Where a steel cover strip comes out of each end of a slide, it must be kept from rising, and dirt kept out. That is the deflector's job.

Zero height is the strip's resting underside; x is from the slide's centre. The strip is 37 wide and 0.1 thick, in a recess 37.6 wide whose rims stand at 0.5. The beam is 60 wide, its top edges rounded by 4. Inward of x 43.7 the strip curves up on a 35 radius.

The slide offers a ledge on each side, 3.3 thick with its top at 4.5, and a 3 mm hole right through it at x 38.25, ±23.5 across. A cover will press down on your part at height 6.0, from x 34.5 outward. On an overrun a fixed clamp comes to x 45.3.

No gap may pass a 1 mm wire. The strip may brush the part at 1.5 m/s. We need 6000 a year.

Since the strip may rub here, the part is moulded in acetal, in a dark colour. It is a shallow shell with 1.5 mm walls, 59 mm wide, and ends at x 44.25, so it stays 1 mm off the clamp even on an overrun.

Its lower edge runs 0.6 mm above the beam's flat top, too low for a 1 mm wire. Over the rounded edges the gap grows to about 1 mm, but the ledge behind it runs only about 0.7 mm above the rims. Over the strip a lip 36 mm wide reaches further down, just into the recess. Behind it four ribs follow the strip's curve. Lip and ribs stay 0.3 mm above the strip: it runs free in normal use and is caught as soon as it lifts.

Two pegs, 2.7 mm across and 2.5 mm long, drop into the ledge holes and locate the part. The roof lies on the ledges under the cover, so it needs no screws.

The model, in CadQuery:

```python
"""Deflector. Bridges the strip at one end of the slide, and keeps it from rising. It lies on the ledges, under the cover.
z = 0 is the base of the beam, 59.5 below the strip's resting underside, from which the brief counts heights."""

from math import cos, radians, sin, sqrt
import cadquery as cq

WIDTH = 60
HEIGHT = 60
LEAD_IN = 0.4
STRIP_W = 37
STRIP_Z = HEIGHT - 0.5
STRIP_T = 0.1
TOE_R, CREST_R, BEND_ANGLE, BEND_FLAT = 35, 75, 20, 6.5  # the arch that the strip takes by itself
TOE_X = (TOE_R + CREST_R) * sin(radians(BEND_ANGLE)) + BEND_FLAT * cos(radians(BEND_ANGLE))
LAND_Y = 23.5
LEDGE_Z = 64
PEG_D, PEG_L = 3, 2.5
RAMP_PAIR_Y = 5.5
SLIDE_L, SLIDE_W, SLIDE_R = 88.5, 59, 6
SKIRT_Z = HEIGHT + 0.6  # lower edge of deflectors and cover
DEFLECTOR_X, DEFLECTOR_TOP = 35, 65.5
DEFLECTOR_GAP = 0.3  # over the strip
DEFLECTOR_PEG_X = SLIDE_L / 2 - SLIDE_R
SHELL, SHELL_DRAFT = 1.5, 1
SIDES = (1, -1)


def deflector_blank():
    """The outside of the deflector."""
    plan = (
        cq.Sketch()
        .polygon([
            (DEFLECTOR_X, -SLIDE_W / 2),
            (SLIDE_L / 2, -SLIDE_W / 2),
            (SLIDE_L / 2, SLIDE_W / 2),
            (DEFLECTOR_X, SLIDE_W / 2),
            (DEFLECTOR_X, -SLIDE_W / 2),
        ])
        .vertices(">X")
        .fillet(SLIDE_R)
        .reset()
    )
    return (
        cq.Workplane("XY", origin=(0, 0, SKIRT_Z))
        .placeSketch(plan)
        .extrude(DEFLECTOR_TOP - SKIRT_Z, taper=SHELL_DRAFT)
        .faces(">Z")
        .edges("not <X")
        .fillet(0.6)
    )


cavity = (
    cq.Workplane("XY", origin=(0, 0, SKIRT_Z))
    .placeSketch(
        cq.Sketch()
        .rect(SLIDE_L - 2 * SHELL, SLIDE_W - 2 * SHELL)
        .vertices()
        .fillet(SLIDE_R - SHELL)
        .reset()
    )
    .extrude(LEDGE_Z - SKIRT_Z, taper=SHELL_DRAFT)
)

# Ribs that follow the strip, a lip that dips into the recess, and two pegs that locate it in the ledges
ribs = (
    cq.Workplane("XY", origin=((DEFLECTOR_X + SLIDE_L / 2) / 2, 0, LEDGE_Z))
    .rarray(1, 2 * RAMP_PAIR_Y, 1, 4)
    .rect(SLIDE_L / 2 - DEFLECTOR_X - 1, 1.1)
    .extrude(STRIP_Z - LEDGE_Z, taper=SHELL_DRAFT)
)
lip = (
    cq.Workplane("XY", origin=((SLIDE_L - SHELL) / 2, 0, SKIRT_Z))
    .rect(SHELL, STRIP_W - 1)
    .extrude(STRIP_Z - SKIRT_Z, taper=SHELL_DRAFT)
)

above = STRIP_T + DEFLECTOR_GAP
rib_x = DEFLECTOR_X + 0.4
rib_z = STRIP_Z + TOE_R - sqrt((TOE_R - above) ** 2 - (TOE_X - rib_x) ** 2)
side_view = (
    cq.Workplane("XZ")
    .moveTo(SLIDE_L / 2, DEFLECTOR_TOP)
    .lineTo(SLIDE_L / 2, STRIP_Z + above)
    .lineTo(TOE_X, STRIP_Z + above)
    .tangentArcPoint((rib_x, rib_z), relative=False)
    .lineTo(rib_x, DEFLECTOR_TOP)
    .close()
    .extrude(WIDTH, both=True)
)
side_view = side_view.edges("|Y").edges("<X").edges("<Z").fillet(2)
side_view = side_view.edges("|Y").edges(">X").edges("<Z").fillet(0.4)

pegs = (
    cq.Workplane("XY", origin=(0, 0, LEDGE_Z))
    .pushPoints([(DEFLECTOR_PEG_X, s * LAND_Y) for s in SIDES])
    .circle(PEG_D / 2 - 0.15)
    .extrude(-PEG_L)
    .faces("<Z")
    .edges()
    .chamfer(LEAD_IN)
)

deflector = (
    deflector_blank()
    .cut(cavity)
    .union(ribs.union(lip).intersect(side_view))
    .union(pegs)
)
ceiling = deflector.faces("|Z").faces(">Z[-2]")
result = ceiling.edges("not <X").fillet(0.3)
```
